Piston for a small double-acting gripper, 1,500 a year. Datum: the cylinder's front wall, piston forward; mm.

- Cylinder: 22 bore, hard-anodised, 16.8 from front wall to end plug. The front wall has an opening of 13.6 round the rod. The piston stops on both and must travel 7.5.
- Air enters through 0.8 holes at 1.0 and 16.4; it must reach the piston's faces at either stop.
- Rod: 7.97, coming through the front wall and ending at 4, with an M4 thread for a countersunk screw from the rear. It guides the piston; its tilt moves the rim up to 0.11 sideways.
- A brittle ring magnet, 21 × 16 × 3, rides near the front and must take no blows.
- O-rings: 18 × 2 to the bore; 7.5 × 1 to stop leakage along the rod and screw.
- Pressure: 8 bar from either side. Air dry or oiled.

The travel leaves 16.8 − 7.5 = 9.3 mm for the piston's length. I turn it from 6061-T6 and anodise it; rim, seal grooves and rod socket are cut in one chucking, so they run true.

The rod guides it, so the rim is 21.5 mm. That leaves 0.25 a side, more than the 0.11 of tilt, and only the O-ring touches the bore. Its groove of 18.5 leaves 1.75 for a 2 mm cord, a squeeze of about 12%, which keeps friction low.

A hub of 15.8 × 3.4 at the front carries the magnet, glued on. The hub stands 0.4 ahead of it and takes the stop. A boss 0.6 high does the same at the rear. Both also keep a gap open for the air. The hub's face, 15.2 across inside its chamfer, spans the 13.6 opening and bears on 0.8 of the front wall all round.

The socket is 8 across and 4 deep, with a groove for the small O-ring that shuts the way to the screw hole. The screw's head sinks 0.3 below the boss.

CAD program (FreeCAD, mm):

```python
"""Piston. The hub, which faces the jaws, stands on z = 0."""

import FreeCAD as App
import Part
from FreeCAD import Vector

M4_CLEAR = 4.5
LEAD = 0.3  # lead-in chamfer
BORE = 22
ROD_D = 8
PISTON_L = 9.3
PISTON_D, SOCKET_DEPTH = BORE - 0.5, 4  # the rod carries the piston, and only its seal touches the bore
SOCKET_GROOVE_D = 9.5
SOCKET_GROOVE_W = 1.3
SOCKET_LAND = 1
HUB_D, HUB_L, BOSS_D, BOSS_L = 15.8, 3.4, 12, 0.6  # the hub stops on the body, the boss on the bore plug
PISTON_GROOVE_D = 18.5
PISTON_GROOVE_W = 2.5
PISTON_LAND = 1.3
SUNK_HEAD_D = 8.96
SUNK_BELOW = 0.3

r, groove, back = PISTON_D / 2, HUB_L + PISTON_LAND, PISTON_L - BOSS_L
sunk_r = SUNK_HEAD_D / 2 + SUNK_BELOW

# half section as (radius, z): up the outside, then down through the screw hole and the rod socket
outside = [
    (HUB_D / 2 - LEAD, 0), (HUB_D / 2, LEAD), (HUB_D / 2, HUB_L), (r - LEAD, HUB_L), (r, HUB_L + LEAD),
    (r, groove), (PISTON_GROOVE_D / 2, groove), (PISTON_GROOVE_D / 2, groove + PISTON_GROOVE_W), (r, groove + PISTON_GROOVE_W),
    (r, back - LEAD), (r - LEAD, back), (BOSS_D / 2 + BOSS_L, back), (BOSS_D / 2, PISTON_L),
]
screw_hole = [
    (sunk_r, PISTON_L), (M4_CLEAR / 2, PISTON_L - (sunk_r - M4_CLEAR / 2)), (M4_CLEAR / 2, SOCKET_DEPTH),
]
socket = [
    (ROD_D / 2, SOCKET_DEPTH), (ROD_D / 2, SOCKET_LAND + SOCKET_GROOVE_W),
    (SOCKET_GROOVE_D / 2, SOCKET_LAND + SOCKET_GROOVE_W), (SOCKET_GROOVE_D / 2, SOCKET_LAND),
    (ROD_D / 2, SOCKET_LAND), (ROD_D / 2, LEAD), (ROD_D / 2 + LEAD, 0),
]
points = [Vector(x, 0, z) for x, z in outside + screw_hole + socket]
half = Part.Face(Part.makePolygon(points + points[:1]))
piston = half.revolve(Vector(0, 0, 0), Vector(0, 0, 1), 360)

result = piston
Part.show(result)
```
